A robot's cast base stands on this piece, which lies on two parallel beams of a welded stand, 203.2 mm wide, whose centre lines run 303.4 mm to either side of the robot's turning axis. Measured from that axis, along and across the beams, the base's six feet, 64 mm in diameter, stand at (235, ±315), (-235, ±315) and (-325, ±150) mm, each held from above by an M20 bolt that reaches 34 mm below the foot's shim and may be pulled with 20 kN; a grease drain 85 mm from the axis has to be reached from below. The finished stand is 1.8 m tall and fits on no milling machine, the feet are shimmed in steps of 0.05 mm, and 300 are needed a year.

Four of the six bolts come down over the beams, where no nut can be reached, so the plate itself has to hold the threads. That sets its thickness: 38.1 mm leaves about 37 mm of M20 thread under each foot, and the bolts use 34.

It is flame-cut from S235, 800 by 810 mm, so two of its edges end flush with the beams' outer sides. A 300 mm hole in the middle opens the way to the drain.

The stand can't be machined after welding, so the loose plate is. Each foot gets a spot face 72 mm across and 1 mm deep, 8 mm wider than the foot. Shims take up what the welds draw afterwards. Four 6.6 mm holes, hidden under the base, bolt the plate to the machine's table. The flame-cut edges are chamfered by 0.8 mm, since hands meet them.

CAD program (FreeCAD, mm):

```python
"""Deck."""

import FreeCAD as App
import Part
from FreeCAD import Vector

CLEARANCE = {3: 3.4, 4: 4.5, 5: 5.5, 6: 6.6, 8: 9, 10: 11, 12: 13.5, 16: 17.5, 20: 22}
ROUGH_EDGE = 0.8
FAR_BEAM = 810
DECK_T, DECK_X, SPOT_FACE = 38.1, 800, 1  # the base's feet stand on spot faces, which are milled before the deck is welded on
BASE_BOLTS = [(235, 315), (235, -315), (-235, 315), (-235, -315), (-325, 150), (-325, -150)]
FOOT_R = 32


def square_of(side):
    return [(x * side / 2, y * side / 2) for x in (-1, 1) for y in (-1, 1)]


def passing(spots, d):
    return [Part.makeCylinder(d / 2, DECK_T + 2, Vector(x, y, -1)) for x, y in spots]


def sunk(spots, d, depth):
    """Flat-bottomed counterbores and spot faces."""
    return [Part.makeCylinder(d / 2, depth + 1, Vector(x, y, DECK_T - depth)) for x, y in spots]


def deck_blank():
    blank = Part.makeBox(DECK_X, FAR_BEAM, DECK_T, Vector(-DECK_X / 2, -FAR_BEAM / 2, 0))
    corners = [e for e in blank.Edges if abs(e.CenterOfMass.z - DECK_T / 2) < 0.001]
    blank = blank.makeFillet(10, corners)
    blank = blank.cut(Part.makeCylinder(150, DECK_T + 2, Vector(0, 0, -1)))
    rims = [e for e in blank.Edges if any(abs(e.CenterOfMass.z - z) < 0.001 for z in (0, DECK_T))]
    return blank.makeChamfer(ROUGH_EDGE, rims)


def deck_holes():
    return passing(BASE_BOLTS, 20)


def deck_spot_faces():
    return sunk(BASE_BOLTS, 2 * FOOT_R + 8, SPOT_FACE)


def deck_clamps():
    """Under the base; they hold it to the router's table"""
    return passing(square_of(300), CLEARANCE[6])


blank = deck_blank()
holes = deck_holes() + deck_clamps()
spot_faces = deck_spot_faces()

result = blank.cut(spot_faces).cut(holes)
Part.show(result)
```
